Each end of a conveyor cabinet gets a wall that wraps round both corners; people brush past it all day. One part has to serve both ends of the cabinet. Datum: the cabinet's middle on the floor, x toward this end.

The cabinet is 560 wide and ends at x = 670. Flat side walls stop at x = 464.5. Posts on both sides have M5 threads at x = 483, z = 125, 435 and 700. The floor plate inside has corners of R148, and the deck's underside is at z = 776; leave 70 free above the floor for feet.

On the end face, centred at z = 175, sits a docking connector with M4 screws at ±48. At one end its nose, 66 × 46, floats 4 each way; at the other its body is 75 × 55. A cover round the plug takes M4 screws at ±79. A docking tongue 70 wide passes at z = 80 to 90. An M4 earth connection goes at z = 742. Yearly need: 160.

Corners that people brush past should be round, and the floor plate's R148 suggests the radius: with a 2 mm sheet the outside becomes R150. The shell is one strip of DC01, laser cut flat, brushed until every cut edge, save at the four holes for clinch nuts, is broken by 0.3, rolled at two corners and powder coated. Left as cut, the edges would scratch hands and shins, and the powder would thin out on them. A welded corner would need grinding on 160 pieces.

It starts at x = 465.5, 1 mm from the side walls, and stands from z = 70 to 773. Three 5.5 holes in each leg meet the posts.

The connector's opening is 76 × 56. That gives the floating nose 1 mm beyond its travel and also takes the 75 × 55 body, so one shell fits both ends. Four 5.4 holes take self-clinching M4 nuts, because 2 mm of sheet holds too little thread. The brush leaves these four out: a nut grips in the very metal that a broken edge would lose, and no hand reaches them once the screws are in. A notch 90 wide and up to z = 101 clears the tongue by 10 on each side. The earth screw has a 4.5 hole; inside, a serrated washer between sheet and ring terminal bites through the powder coat, which would otherwise insulate the shell from its earth.

The model, in OpenSCAD:

```openscad
// End shell.

$fn = 96;

CLEAR_4 = 4.5;  // clearance holes for M4 and M5
CLEAR_5 = 5.5;
CLINCH_4 = 5.4;  // hole of a self-clinching M4 nut
CASTOR_H = 100;  // height of the castors under the cabinet: from the floor to the floor plate's underside
SKIN = 2;
CAB_L = 1340;
CAB_W = 560;
CAB_R = 150;
SKIRT = 70;
CAB_TOP = 773;
SEAM_X = 465;
SEAM_GAP = 1;
SEAM_SCREW = 18;
SKIN_SCREWS_Z = [125, 435, 700];
DOCK_Z = 175;
DOCK_CUT = [76, 56];
DOCK_SCREWS = 96;
COWL_SCREWS = 158;
SHELL_EARTH_Z = 742;
TONGUE_W = 70;

start = SEAM_X + SEAM_GAP / 2;

// A place on a wall that looks toward -y.
module on_side(x, y, z) {
    translate([x, y, z]) rotate([90, 0, 0]) children();
}

// A place on a wall that looks toward +x.
module on_end(x, y, z) {
    translate([x, y, z]) rotate([90, 0, 90]) children();
}

module rounded_rectangle(size, r) {
    offset(r = r) square([size[0] - 2 * r, size[1] - 2 * r], center = true);
}

// The whole cabinet in plan, inset from its outer face.
module cabinet_outline(inset) {
    rounded_rectangle([CAB_L - 2 * inset, CAB_W - 2 * inset], CAB_R - inset, $fn = 360);
}

// Cuts its outline through the end wall.
module end_cut(y, z) {
    on_end(CAB_L / 2, y, z)
        linear_extrude(height = 2 * (SKIN + 1), center = true)
            children();
}

difference() {
    translate([0, 0, SKIRT])
        linear_extrude(height = CAB_TOP - SKIRT)
            intersection() {
                difference() {
                    cabinet_outline(0);
                    cabinet_outline(SKIN);
                }
                // only the end beyond the seam
                translate([start, -CAB_W]) square([CAB_L, 2 * CAB_W]);
            }

    end_cut(0, DOCK_Z) rounded_rectangle(DOCK_CUT, 6);

    // the tongue passes here
    end_cut(0, SKIRT)
        rounded_rectangle([TONGUE_W + 20, 2 * (CASTOR_H + 1 - SKIRT)], 4);

    for (spacing = [DOCK_SCREWS, COWL_SCREWS], a = [-1, 1])
        end_cut(a * spacing / 2, DOCK_Z) circle(d = CLINCH_4);

    end_cut(0, SHELL_EARTH_Z) circle(d = CLEAR_4);

    for (z = SKIN_SCREWS_Z)
        on_side(SEAM_X + SEAM_SCREW, 0, z)
            cylinder(d = CLEAR_5, h = CAB_W + 2, center = true);
}
```
